I need a small part that brings the light of a status lamp up to the glass top of a floor robot, so the owner can see whether the radio is connected.

Take the underside of the plastic deck as zero, up positive. The deck is 2.5 mm thick and has a plain 4.0 mm hole. The glass lies directly on the deck, at +2.5. The lamp sits on a circuit board straight below the hole. The board's upper face is at -4.6, and the lamp needs the first 1.5 mm above it. The part goes in from below before the board does, and must not push on the glass or drop onto the lamp. There's no load beyond its own weight and the knocks of a robot bumping into furniture. Indoors, 50,000 a year.

The light has to cross from just above the lamp to just under the glass, through a 4 mm hole. Clear PC does that, and at 50,000 a year it is moulded.

The upper pin is 3.92 mm across, a close fit in the hole, and ends at +2.3, so 0.2 mm stays free under the glass. The lower pin is 3.6 mm across and ends at -3, which leaves 1.6 mm over the board for the lamp.

Between them a flange 7 mm across and 1.2 mm thick bears on the deck's underside. It sets the height, can't pass the hole, and gives a ring about 1.5 mm wide for bonding. It also takes the gate on its edge, so both end faces, where the light enters and leaves, stay free of a gate mark.

The part in OpenSCAD (millimetres):

```openscad
// Light guide. Carries the radio's lamp up to the glass.

$fn = 96;

rotate_extrude()
    polygon([[0, -3], [1.8, -3], [1.8, -1.2], [3.5, -1.2], [3.5, 0], [1.96, 0], [1.96, 2.3], [0, 2.3]]);
```
